On a small tractor, a 4 mm fender plate sticks out 155 mm from a 6 mm upright leg, and a 63.5 mm square receiver for a castor arm is welded on top of it, centred 123 mm from the leg. We need the support under the receiver's mouth, where the arm pries upward with 12 kN. Measured from the corner of leg and fender underside, a tyre starts 72 mm out and its lugs run 60 mm below the plate; stay at least 15 mm away from both. A 6 mm skirt, 19 mm deep, hangs under the fender's edge with its inner face at 149 mm, and should be tied in. So should a 4 mm side plate on the uphill side, whose outer face is 52 mm from the leg. Everything there is welded steel in mud and rain. We build 960 a year.

The tyre decides the outline: deep beside the leg, shallow above the lugs. I cut the rib from 10 mm S355 by laser, since a flat plate on edge needs no tooling and welds directly to leg, fender and skirt.

Next to the leg it is 82 mm deep and 52 mm wide, flush with the side plate and 20 mm short of the tyre. There 12 kN at 123 mm gives 1,476 N m, about 130 MPa in the rib alone. Over the tyre it is 34 mm deep, which leaves about 26 mm to the lugs. The critical section is at 66 mm, where the inner corner's radius has added only 1 mm of depth and 684 N m remains. The rib alone would see 337 MPa; with some 60 mm of fender plate working as its flange it is near 195.

A 20 mm radius in the inner corner eases the step between the two depths. The tip tapers to 19 mm, the depth of the skirt it is welded to.

CAD program (FreeCAD, mm):

```python
"""Mouth rib."""

import FreeCAD as App
import Part
from FreeCAD import Vector

FENDER_W = 155
FENDER_T = 4
APRON_BAND = 23
APRON_W = 52
APRON_KNEE = 82
SKIRT_T = 6
RIB_T, RIB_BAND = 10, 34  # under the fender receiver's mouth
RIB_H = APRON_KNEE


def near(shapes, *points):
    return [min(shapes, key=lambda s: (s.CenterOfMass - Vector(*p)).Length) for p in points]


def make_fender_rib(band, height):
    """It takes the load of one end of a receiver over the tyre to leg and side plate. The origin is the corner of leg and fender, and y runs down."""
    tip = FENDER_W - SKIRT_T
    corners = [(0, 0), (tip, 0), (tip, APRON_BAND - FENDER_T), (tip - 24, band), (APRON_W, band), (APRON_W, height), (0, height)]
    outline = Part.makePolygon([Vector(x, y, 0) for x, y in corners + corners[:1]])
    rib = Part.Face(outline).extrude(Vector(0, 0, RIB_T))
    edges = near(rib.Edges, *[(x, y, RIB_T / 2) for x, y in corners[3:5]])
    return rib.makeFillet(20, edges)


mouth_rib = make_fender_rib(RIB_BAND, RIB_H)

result = mouth_rib
Part.show(result)
```
